This gear passes a motor's torque to the hollow input sleeve of a robot's base reducer. Heights count upward from the sleeve's end face. The sleeve is 80 mm outside and 54 inside, with six M5 threads on a 68 circle. The motor's pinion has 22 teeth of module 2, stands 100 mm off the axis and spans −4 to 14. A ball bearing, 85 × 110 × 13, sits in the housing from 18 to 31 and must steady the gear. A fixed 50 mm cable tube passes up the middle. The housing leaves a radius of 88 mm round the teeth. The gear turns at up to 1,085 rpm in grease and carries 37 N m at peak. The shop can hob and harden teeth but can't grind them. Yearly need: 300.

A centre distance of 100 mm at module 2 asks for 100 teeth in all, so this gear has 78. At peak the teeth carry 37 / 0.078 = 474 N. Over 16 mm of width that is about 34 MPa at the root, so wear decides the material. I take 16MnCr5, turned, hobbed and case-hardened, with the bearing seat and pilot ground afterwards.

The teeth span −3 to 13, so the pinion overlaps them by 1 mm at each side. A recess 3 mm deep centres the gear on the outside of the 80 mm sleeve. A hub rises into the bearing, with a shoulder at 18 for the inner ring.

The six screws sit in 9.5 mm counterbores down to height 10, inside the hub. That leaves 3.8 mm of metal under the bearing seat and 2.2 mm to the 54 mm bore, which clears the cable tube by 2 mm all round.

The part in build123d (millimetres):

```python
"""J1 centre gear."""

import math
from collections import namedtuple
from build123d import *

LEAD_IN = 0.6
M5 = 0.02
PITCH = {3: 0.5, 4: 0.7, 5: 0.8, 6: 1, 8: 1.25, 10: 1.5, 12: 1.75, 14: 2, 16: 2}
TAP_DRILL = {3: 2.5, 4: 3.3, 5: 4.2, 6: 5, 8: 6.8, 10: 8.5, 12: 10.2, 16: 14}
CLEAR = {3: 3.4, 4: 4.5, 5: 5.5, 6: 6.6, 8: 9, 10: 11, 14: 15.5, 16: 18}
DRILL_POINT = 140
PORT_THREAD = 10


def circle_of(n, pcd, start=0, centre=(0, 0)):
    return [polar(pcd / 2, start + 360 * k / n, centre) for k in range(n)]


def polar(r, angle, centre=(0, 0)):
    return centre[0] + r * math.cos(math.radians(angle)), centre[1] + r * math.sin(math.radians(angle))


def moved(points, centre=(0, 0), angle=0):
    return [polar(math.hypot(u, v), math.degrees(math.atan2(v, u)) + angle, centre) for u, v in points]


Reducer = namedtuple("Reducer", "od flange holes screw spigot spigot_l nose nose_z carrier out out_holes out_screw bore")
RV_50C = Reducer(222, 24, circle_of(8, 204, 22.5), 10, 182, 10, 182, 48, 164, 58, circle_of(9, 130), 10, 54)
WAYS = {"+X": (1, 0, 0), "-X": (-1, 0, 0), "+Y": (0, 1, 0), "-Y": (0, -1, 0), "+Z": (0, 0, 1), "-Z": (0, 0, -1)}


def spot(way, level, u=0, v=0):
    """The point at that level of the axis; u and v are the other two coordinates in the order x, y, z."""
    return Vector({"X": (level, u, v), "Y": (u, level, v), "Z": (u, v, level)}[way[-1]])


def on(way, level, u=0, v=0):
    """A place on a face that looks that way."""
    return Location(Plane(spot(way, level, u, v), spot(way, 0, 1, 0), WAYS[way]))


def outline(corners, axis="Z", level=0):
    """A face from its corners (u, v) or (u, v, radius)."""
    points, arcs, edges = [spot(axis, level, *c[:2]) for c in corners], [], []
    for k, c in enumerate(corners):
        p, r = points[k], c[2] if len(c) > 2 else 0
        a, b = (points[k - 1] - p).normalized(), (points[(k + 1) % len(points)] - p).normalized()
        half = math.radians(a.get_angle(b)) / 2
        run = r / math.tan(half)
        arcs.append((p + a * run, p + (a + b).normalized() * (r / math.sin(half) - r) if r else None, p + b * run))
    for before, (start, middle, end) in zip(arcs[-1:] + arcs, arcs):
        if (start - before[2]).length > 1e-6:
            edges.append(Edge.make_line(before[2], start))
        if middle is not None:
            edges.append(Edge.make_three_point_arc(start, middle, end))
    return Face(Wire(edges))


def oblong(u0, u1, v0, v1, r=0):
    return [(u0, v0, r), (u1, v0, r), (u1, v1, r), (u0, v1, r)]


def prism(corners, axis, start, end, draft=0, edge=0):
    """The outline drawn from one level to another, narrowing by the draft, with its far edge rounded."""
    plane = Plane(on("+-"[end < start] + axis[-1], start))
    flip = plane.y_dir.dot(spot(axis, 0, 0, 1))
    flat = [(c[0], flip * c[1], *c[2:]) for c in corners]
    clockwise = sum(a[0] * b[1] - a[1] * b[0] for a, b in zip(flat, flat[1:] + flat[:1])) < 0
    face, along = outline(flat[::-1] if clockwise else flat), Vector(0, 0, abs(end - start))
    solid = Solid.extrude_taper(face, along, draft) if draft else Solid.extrude(face, along)
    return (solid.fillet(edge, solid.faces().sort_by(Axis.Z)[-1].edges()) if edge else solid).moved(plane.location)


def turned(profile, way="+Z", level=0, u=0, v=0):
    """A body of revolution from its half section (radius, height) or (radius, height, corner radius)."""
    return Solid.revolve(outline(profile, "Y"), 360, Axis.Z).moved(on(way, level, u, v))


def turned_about(corners, centre, angle):
    return [(*p, *c[2:]) for p, c in zip(moved([c[:2] for c in corners], centre, angle), corners)]


Seat = namedtuple("Seat", "way level d depth at rise cored fit", defaults=((0, 0), 0, 0, False))  # a round face or bore; fit: H7, with a lead-in
Flat = namedtuple("Flat", "way level corners rise")  # an open face or a pocket with round corners
Holes = namedtuple("Holes", "way level at d depth kind sink rise", defaults=("through", 0, 0))  # kind: through, blind, reamed, reamed blind, tapped, tapped through, port (drilled through, tapped at its mouth), blind port
Channel = namedtuple("Channel", "way level ends width depth")  # a straight groove with round ends
Groove = namedtuple("Groove", "way level d width depth")  # a ring groove about the axis; d: its middle


def drill_size(holes):
    if holes.kind.startswith("reamed"):
        return round(holes.d - (0.5 if holes.d > 13 else 0.2), 1)
    return holes.d if holes.kind in ("through", "blind") else TAP_DRILL[holes.d]


def drilled_depth(holes):
    return holes.depth + (2.5 * PITCH[holes.d] if holes.kind == "tapped" else 2 * (holes.kind == "reamed blind"))


def thread_depth(cut):
    return max(PORT_THREAD, 1.25 * cut.d) if cut.kind.endswith("port") else cut.depth


def cutters(cut):
    sign = 1 if cut.way[0] == "+" else -1
    if isinstance(cut, Channel):
        (a, b), r = cut.ends, cut.width / 2
        corners = turned_about(oblong(-r, math.dist(a, b) + r, -r, r, r), a, math.degrees(math.atan2(b[1] - a[1], b[0] - a[0])))
        return [prism(corners, cut.way, cut.level - sign * cut.depth, cut.level + sign * 0.5)]
    if isinstance(cut, Groove):
        return [turned(oblong((cut.d - cut.width) / 2, (cut.d + cut.width) / 2, -cut.depth, 0.5), cut.way, cut.level)]
    top = cut.rise + 0.5
    if isinstance(cut, Flat):
        return [prism(cut.corners, cut.way, cut.level, cut.level + sign * top)]
    if isinstance(cut, Seat):
        r = cut.d / 2
        mouth = [(r, -LEAD_IN), (r + LEAD_IN, 0), (r, 0)] if cut.fit else []
        return [turned([(0, -cut.depth), (r, -cut.depth), *mouth, (r, top), (0, top)], cut.way, cut.level, *cut.at)]
    r, depth, stepped = cut.d / 2, drilled_depth(cut), cut.kind in ("tapped", "reamed blind", "port", "blind port")
    core, finished = drill_size(cut) / 2 if stepped else r, thread_depth(cut)
    end = [(0, -depth - core / math.tan(math.radians(DRILL_POINT / 2))), (core, -depth)] if stepped or cut.kind == "blind" else [(0, -depth - 0.5), (r, -depth - 0.5)]
    thread = [(core, -finished), (r, -finished)] if stepped else []
    head = [(r, 0), (cut.sink / 2, 0), (cut.sink / 2, top)] if cut.sink else [(r, top)]
    return [turned([*end, *thread, *head, (0, top)], cut.way, cut.level, *at) for at in cut.at]


def machine(cuts):
    """Takes the features away from the part that is being built."""
    for cut in cuts.values():
        add(cutters(cut), mode=Mode.SUBTRACT)


J1_MODULE = 2
J1_GEAR_Z = 78
J1_GEAR_FACE = 150
J1_BEARING_Z = 168
BEARING_6817 = (85, 110, 13)
BACKLASH = 0.06  # of the module
J1_GEAR_W = 16
J1_INPUT, J1_INPUT_HOLES = 80, circle_of(6, 68)


def tip(module, teeth):
    return module * (teeth / 2 + 1)


def chamfered(profile):
    """The half section with a chamfer at each corner that has a third number."""
    out = []
    for k, c in enumerate(profile):
        p = Vector(*c[:2])
        out += [tuple(p + (Vector(*profile[(k + s) % len(profile)][:2]) - p).normalized() * c[2])[:2] for s in (-1, 1)] if len(c) > 2 else [c]
    return out


def j1_gear_section(stock=0):
    r, seat, pilot = tip(J1_MODULE, J1_GEAR_Z), (BEARING_6817[0] + M5) / 2 + stock, J1_INPUT / 2 + 0.01 - stock
    low, top = J1_BEARING_Z - J1_GEAR_FACE, J1_BEARING_Z + BEARING_6817[2] - J1_GEAR_FACE
    return chamfered([(RV_50C.bore / 2, 0), (pilot, 0), (pilot, -3, 0.5), (r, -3), (r, J1_GEAR_W - 3), (46, J1_GEAR_W - 3), (46, low), (seat, low), (seat, top - 0.5, 0.8), (RV_50C.bore / 2, top - 0.5, 0.5)])


J1_GEAR_HOLES = Holes("+Z", 10, J1_INPUT_HOLES, CLEAR[5], 10, sink=9.5, rise=21)


def gear_outline(module, teeth):
    """Involute teeth of 20 degrees with round roots; one tooth lies on x."""
    pitch, alpha = module * teeth / 2, math.radians(20)
    base, involute = pitch * math.cos(alpha), lambda a: math.tan(a) - a
    half = lambda r: math.degrees((math.pi / 2 - BACKLASH) / teeth + involute(alpha) - involute(math.acos(min(base / r, 1))))
    low, top, root = max(pitch - 0.8 * module, base), pitch + module + 0.02, pitch - 1.25 * module
    middle, step, edges = (low + top) / 2, 360 / teeth, []
    for k in range(teeth):
        flank = lambda s: [polar(r, k * step + s * half(r)) for r in (low, middle, top)]
        edges += [Edge.make_three_point_arc(*flank(-1)), Edge.make_line(flank(-1)[2], flank(1)[2]), Edge.make_three_point_arc(*flank(1)[::-1]),
                  Edge.make_three_point_arc(flank(1)[0], polar(root, (k + 0.5) * step), polar(low, (k + 1) * step - half(low)))]
    return Face(Wire(edges))


def gear_gaps(module, teeth, start, end):
    return Solid.extrude(Face(Wire.make_circle(tip(module, teeth) + 2)).cut(gear_outline(module, teeth)).faces()[0], (0, 0, end - start)).moved(Pos(0, 0, start))


with BuildPart() as gear:
    add(turned(j1_gear_section()))
    add(gear_gaps(J1_MODULE, J1_GEAR_Z, -3, J1_GEAR_W - 3), mode=Mode.SUBTRACT)
    machine({"screws": J1_GEAR_HOLES})

result = gear.part
```
